At each of six heads, a thick and a thin cable conduit leave a sheet-steel duct. The 2 mm duct wall is too thin to hold their glands, so each place needs a mount on its face. That makes 72 a year.

The datum is the mount's middle on the duct's front, seen from the front. The thick conduit's gland has a G1 thread, a 42 mm hexagon, and sits 62 mm to the left. The thin one has G1/2, a 28 mm hexagon, and sits 66 mm to the right. Both threads are 16 mm long, and the duct has clear holes behind them. M5 nuts are fixed in the duct 98 mm to each side. The duct's top edge is 28 mm above the datum.

The thick conduit flexes as the head rises and falls by 150 mm. The air is dry and dusty.

The mount's whole task is to offer enough thread for two plastic glands on a thin wall.

I mill it from 12 mm phenolic laminate, 220 x 52 mm. The laminate takes a cut thread, needs no paint, and can't short a chafed cable. Twelve millimetres gives G1 five turns and G1/2 more than six. With the 2 mm duct wall behind, the 16 mm gland threads end 2 mm inside the duct.

The 52 mm height covers the G1 hexagon, which is 48.5 mm over its corners, and stays 2 mm under the duct's top edge. Two 5.5 mm holes at ±98 mm take the M5 screws. They lie outside both glands, so a conduit's pull is shared between them, and a key reaches them with the glands in place. The plate is flat on both sides and needs only one setting.

The part in FreeCAD (millimetres):

```python
"""Conduit bracket."""

import FreeCAD as App
import Part
from FreeCAD import Vector


def grid(xs, ys):
    return [(x, y) for x in xs for y in ys]


def pair(half, middle=0):
    return (middle - half, middle + half)


G_HALF = 20.955
G_ONE = 33.249
CLEARANCE = {3: 3.4, 4: 4.5, 5: 5.5, 6: 6.6, 8: 9, 10: 11, 20: 23}
BRACKET = (220, 52, 12)
BRACKET_SCREWS = pair(98)
GLANDS = (-62, 66)


def holes(d, spots=((0, 0),)):
    return [Part.makeCylinder(d / 2, BRACKET[2] + 2, Vector(x, y, -1)) for x, y in spots]


bracket = Part.makeBox(*BRACKET, Vector(-BRACKET[0] / 2, -BRACKET[1] / 2, 0))
for d, x in zip((G_ONE, G_HALF), GLANDS):
    bracket = bracket.cut(holes(d, [(x, 0)]))
bracket = bracket.cut(holes(CLEARANCE[5], grid(BRACKET_SCREWS, (0,))))

result = bracket
Part.show(result)
```
